Right half of a fuse holder's housing, 115 V, 3 A, 6,000 a year. Datum: x from the split plane, y along the holder, z up from the rail's face. Whole holder: 18 mm wide at most.

- Rail: edges at y 17.7 and -17.3, lips 1 thick. Hook under the first; a sprung latch, 10 wide, slides under the other at z -4.3 to -1.65, rising to -1.1 under the lip and to -0.35 against its edge. Its lug, at y -23 to -20.5, and the 3.5 x 13 spring behind it reach up to z 2.2.
- Fuse: 10.3 x 38, axis z 37.5, middle y -6.8.
- Carrier: 2.5 mm pins at y -16.6, z 56.5; swings the fuse up 65 degrees. It needs a 4 mm round stop at (-6.6, 57.0) and a 4 mm round click bump at (-8.6, 50.5), low enough to pass.
- Two contacts, 0.76 strip, 8.4 wide, lying at z 23.
- M3 clamps at x 3.85, y ±35.6, cages 6.8 wide; wires enter from the ends, a 4.5 mm blade from above.
- Left half: closes permanently on the split plane. It holds the return pole, with its clamps at x -3.85. Two insulating films, 10.4 x 40 x 0.5, part the poles' clamps at y ±35.6, z 23, with half their thickness in each half.

Flame retardant; the fuse's heat must escape.

The contacts, clamps and carrier all have to go in, so the half is a tray open at the split plane, and everything is laid in from the side. It is moulded in flame-retardant PA6, with a 1.4 mm side wall and 0.5 degrees of draft. Two pegs of 1.8 mm locate the left half for welding.

At 8.85 mm deep it keeps the holder at 17.7 mm. The hook reaches 2 mm in from the recess's end. Slots 1 mm high hold the contacts, and their ends stop the fuse from dragging them along.

The fuse's far lower corner swings at 37.6 mm from the pivot. A curved wall at 38.2 mm follows it, so the fuse cannot slide out of the carrier on the way.

Three slides form what the tray cannot: the 4.9 x 7.2 mm wire entries and vents at both ends, and the 4.9 mm screwdriver holes.

The part in build123d (millimetres):

```python
"""Live half: the right half of the housing, with the clamp rooms of the live pole."""

from collections import namedtuple
from math import cos, radians, sin
from build123d import *

DRAFT = 0.5
SIDES = (-1, 1)
STRIP = 0.76
Clamp = namedtuple("Clamp", "width opening length t r screw screw_l tail driver entry")
SMALL = Clamp(6.8, 4.8, 6, 1.21, 0.61, 3, 12, 3.4, 4.9, (4.9, 7.2))  # for an ISO 8764 no. 1 blade, 4.5 across
LARGE = Clamp(10.6, 9, 8, 1.9, 1, 4, 16, 6.4, 6.4, (7.6, 10.5))  # for a no. 2 blade, 6 across
ENTRY_OVER = 1.2
PAN_HEAD = {3: (5.6, 2.4), 4: (8, 3.1), 5: (9.5, 3.7)}
PITCH, WALL = 17.7, 1.4
HALF, DEPTH = PITCH / 2, PITCH / 2 - WALL
END = 41.5
NOSE = 22.5
SHOULDER = 44
TOP = 61
SKIRT = -5.5
RECESS, HOOK, LIP, HOOK_RELIEF = 17.7, 15.7, -1.1, 0.4  # DIN foot for a 35 mm rail with 1 mm lips
HEEL = [(RECESS + 4, SKIRT), (END, -3)]  # it slopes, so that the holder can be tilted off its rail
CLAMP_Y, ROOM, BASEMENT, FLOOR, SLOT_H = 35.6, 30, 3.8, 23, 1
Pole = namedtuple("Pole", "x bar clamp vents columns")  # across, underside of the clamp's bar, clamp, heights and spans of the vents
SINGLE = Pole(0, 16.8, LARGE, (20, 22.5, 30.5, 33, 35.5), [(1, DEPTH - 0.5)])
LIVE = Pole(3.85, FLOOR, SMALL, (28.5, 31, 33.5), [(1, 3.2), (4.8, DEPTH - 0.5)])
VENT_H, TOP_VENT = 1.4, 41
DIMPLE_AT, DIMPLE_D, GROOVE_DEPTH = (26.5, 40.5), 2.2, 0.4
PEGS, PEG_D, PEG_L, BOSS_D = [(-24, 9), (25, 37)], 1.8, 2.5, 4
BARRIER, BARRIER_T, BARRIER_Z = (10.4, 40), 0.5, 23
FUSE_Y = -6.8
SPINE = 8.4
TAB = 7.9
RISER_Y, RISER_R = 27.2, 3 * STRIP
PIVOT = (-16.6, 56.5)
PIVOT_D = 2.5
OPEN = 65
GUIDE_R = 38.2
GUIDE_ANGLE = 52.2
STOP_R = 10
STOP_ANGLE = 93
STOP_D = 4
STOP_H = 3.3
BUMP_H = 1.6
NIB_PAST = 12.7
NIB_ANGLE = STOP_ANGLE + NIB_PAST - OPEN
LATCH_W = 10
LATCH_Z = (-4.3, -1.65)
LATCH_SPARE = 0.6
LUG_Y = (-23, -20.5)
SPRING_L = 13


def span(u0, u1, v0, v1):
    return [(u0, v0), (u1, v0), (u1, v1), (u0, v1)]


def mirrored(half):
    """The points of one side, followed by those of the other."""
    return half + [(-u, v) for u, v in reversed(half)]


def swung(radius, angle):
    """A place about the carrier's pivot; 0 is straight below it."""
    return PIVOT[0] + radius * sin(radians(angle)), PIVOT[1] - radius * cos(radians(angle))


def clamp_room(clamp, y, floor, bar_top, roof):
    """Room for a cage and its screw. The head lies between a step and a ledge, which takes the screwdriver's push."""
    seat, step = bar_top + clamp.screw_l - 0.2, bar_top + clamp.screw_l + PAN_HEAD[clamp.screw][1] + 0.2
    wide, neck, narrow = clamp.length / 2 + 0.2, clamp.screw / 2 + 0.15, clamp.driver / 2 + 0.05
    side = [(wide, floor), (wide, seat - 1.2), (neck, seat - 1.2), (neck, seat), (wide, seat), (wide, step), (narrow, step), (narrow, roof)]
    return [(y + u, z) for u, z in mirrored(side)]


def holder_outline():
    """Outside of both halves together."""
    with BuildPart() as outline:
        with BuildSketch(Plane.YZ) as side:
            Polygon(mirrored([(RECESS, 0), (RECESS, SKIRT), (END, SKIRT), (END, SHOULDER), (NOSE, SHOULDER), (NOSE, TOP)]))
            Polygon((RECESS, LIP), (HOOK, LIP - HOOK_RELIEF), (HOOK, SKIRT + 2), (RECESS, SKIRT))
            Polygon(*HEEL, (END, SKIRT), mode=Mode.SUBTRACT)
            fillet(side.vertices().filter_by(lambda v: v.Y == SHOULDER and abs(v.X) == NOSE), 2)
            fillet(side.vertices().filter_by(lambda v: v.Y == TOP or v.Y == SHOULDER and abs(v.X) == END), 0.8)
        extrude(amount=HALF, taper=DRAFT)
        with BuildSketch(Plane.YZ.offset(HALF)):  # grooves along the skirt, and dimples beside the nose
            Polygon(span(-END, -HEEL[0][0], SKIRT + 1.1, SKIRT + 2.1))
            Polygon([(y, z + 1.1) for y, z in HEEL] + [(y, z + 2.1) for y, z in reversed(HEEL)])
            with Locations(mirrored([DIMPLE_AT])):
                Circle(DIMPLE_D / 2)
        extrude(amount=-GROOVE_DEPTH, mode=Mode.SUBTRACT)
        mirror(about=Plane.YZ)
    return outline.part


def holder_ports(pole, way):
    """Wire entry and vents toward an end (way -1 or 1), or the screwdriver holes (way 0)."""
    clamp = pole.clamp
    with BuildPart() as ports:
        if way:
            with BuildSketch(Plane.XZ.offset(-way * (CLAMP_Y + clamp.length / 2 + 0.1))):
                width, height = clamp.entry
                Polygon(span(pole.x - width / 2, pole.x + width / 2, pole.bar + ENTRY_OVER - height, pole.bar + ENTRY_OVER))
                for z in pole.vents:
                    for column in pole.columns:
                        Polygon(span(*column, z - VENT_H / 2, z + VENT_H / 2))
            with BuildSketch(Plane.XZ.offset(-way * (CLAMP_Y + 1))):
                for i in SIDES:
                    Polygon(span(i * 1.2, i * (DEPTH - 1), TOP_VENT - VENT_H / 2, TOP_VENT + VENT_H / 2))
            extrude(amount=20, dir=(0, way, 0))
        else:
            with BuildSketch(Plane.XY.offset(SHOULDER - WALL - 0.5)):
                with Locations([(pole.x, i * CLAMP_Y) for i in SIDES]):
                    Circle(clamp.driver / 2)
            extrude(amount=40)
    return ports.part


pole = LIVE
side = 1

inner, roof, bridge = NOSE - WALL, SHOULDER - WALL, FLOOR + SLOT_H
guide, mouth = swung(GUIDE_R, GUIDE_ANGLE), swung(GUIDE_R, 99)
behind = [swung(GUIDE_R + 1.6, angle) for angle in (53.5, 61, 69.5)]
with BuildPart() as half:
    add(holder_outline())
    split(bisect_by=Plane.YZ)
    with BuildSketch(Plane.YZ):
        with BuildLine():  # the curved wall keeps the fuse in its carrier as it is swung home
            Polyline(guide, (guide[0], FLOOR), (-ROOM, FLOOR), (-ROOM, SHOULDER - 1), (-inner, SHOULDER - 1), (-inner, mouth[1]), mouth)
            RadiusArc(mouth, guide, GUIDE_R)
        make_face()
        Polygon((behind[0][0], FLOOR), (ROOM, FLOOR), (ROOM, behind[-1][1]), *reversed(behind))
        Polygon(span(FUSE_Y - TAB - WALL, FUSE_Y + TAB + WALL, FLOOR, bridge + 1.2), mode=Mode.SUBTRACT)
        Polygon(span(-ROOM, ROOM, BASEMENT, FLOOR - WALL))
        Polygon(span(FUSE_Y - TAB + 1.6, FUSE_Y + TAB - 1.6, BASEMENT, bridge))
        Polygon(span(-RECESS - WALL, ROOM, WALL, BASEMENT))
        Polygon((RECESS + WALL, SKIRT + WALL), (HEEL[0][0], SKIRT + WALL), (END - WALL, HEEL[1][1] + WALL),
                (END - WALL, BASEMENT - WALL), (RECESS + WALL, BASEMENT - WALL))
        Polygon(span(WALL - END, LUG_Y[0] - SPRING_L - WALL, LATCH_Z[1] + WALL, BASEMENT - WALL))
        for end in SIDES:
            Polygon(clamp_room(pole.clamp, end * CLAMP_Y, BASEMENT, pole.bar + STRIP, roof))
    extrude(amount=DEPTH, taper=DRAFT, mode=Mode.SUBTRACT)
    with BuildSketch(Plane.YZ):  # latch channel and spring pocket
        Polygon(span(-END - 1, -HOOK, LATCH_Z[0] - 0.15, LATCH_Z[1] + 0.15))
        Polygon(span(LUG_Y[0] - SPRING_L, LUG_Y[1] + LATCH_SPARE, LATCH_Z[1], BASEMENT - WALL))
        Polygon(span(LUG_Y[1], -HOOK, LATCH_Z[1], -0.1))
    extrude(amount=LATCH_W / 2 + 0.15, taper=DRAFT, mode=Mode.SUBTRACT)
    with BuildSketch(Plane.YZ):  # slots whose ends hold the contacts against the fuse's drag
        for end in SIDES:
            Polygon(span(FUSE_Y + end * (TAB - 0.2), end * ROOM, FLOOR, bridge))
            if pole is SINGLE:
                Polygon(span(end * (RISER_Y - RISER_R - STRIP / 2), end * ROOM, FLOOR - WALL - 1, FLOOR))
    extrude(amount=SPINE / 2 + 0.15, taper=DRAFT, mode=Mode.SUBTRACT)
    with BuildSketch(Plane.YZ):  # slots for the clamps' tails
        for end in SIDES:
            Polygon(span(end * (ROOM - 2), end * CLAMP_Y, pole.bar, pole.bar + SLOT_H))
    extrude(amount=abs(pole.x) + pole.clamp.tail / 2 + 0.15, taper=DRAFT, mode=Mode.SUBTRACT)
    with BuildSketch(Plane.YZ.offset(DEPTH)), Locations(PEGS):
        Circle(BOSS_D / 2)
    extrude(amount=-DEPTH, taper=DRAFT)
    with BuildSketch(Plane.YZ), Locations(PEGS):
        Circle(PEG_D / 2 + (0.05 if side < 0 else 0))
    if side > 0:
        extrude(amount=-PEG_L)
    else:
        extrude(amount=PEG_L + 0.4, mode=Mode.SUBTRACT)
    for angle, height in (STOP_ANGLE, STOP_H), (NIB_ANGLE + NIB_PAST, BUMP_H):
        with BuildSketch(Plane.YZ.offset(DEPTH)), Locations(swung(STOP_R, angle)):
            Circle(STOP_D / 2)
        extrude(amount=-height, taper=DRAFT)
    with BuildSketch(Plane.YZ.offset(DEPTH)):
        with Locations(PIVOT):
            Circle(PIVOT_D / 2 + 0.1)
        if side < 0:
            with Locations([(end * CLAMP_Y, TOP_VENT) for end in SIDES]):
                Rectangle(3.6, 2)
    extrude(amount=WALL, mode=Mode.SUBTRACT)
    if pole is not SINGLE:
        with BuildSketch(Plane.YZ), Locations([(end * (CLAMP_Y - 0.5), BARRIER_Z) for end in SIDES]):
            Rectangle(BARRIER[0] + 1.2, BARRIER[1] + 0.2)
        extrude(amount=BARRIER_T / 2, mode=Mode.SUBTRACT)
    if side < 0:
        mirror(about=Plane.YZ, mode=Mode.REPLACE)
    for way in -1, 0, 1:
        add(holder_ports(pole, way), mode=Mode.SUBTRACT)

result = half.part
```
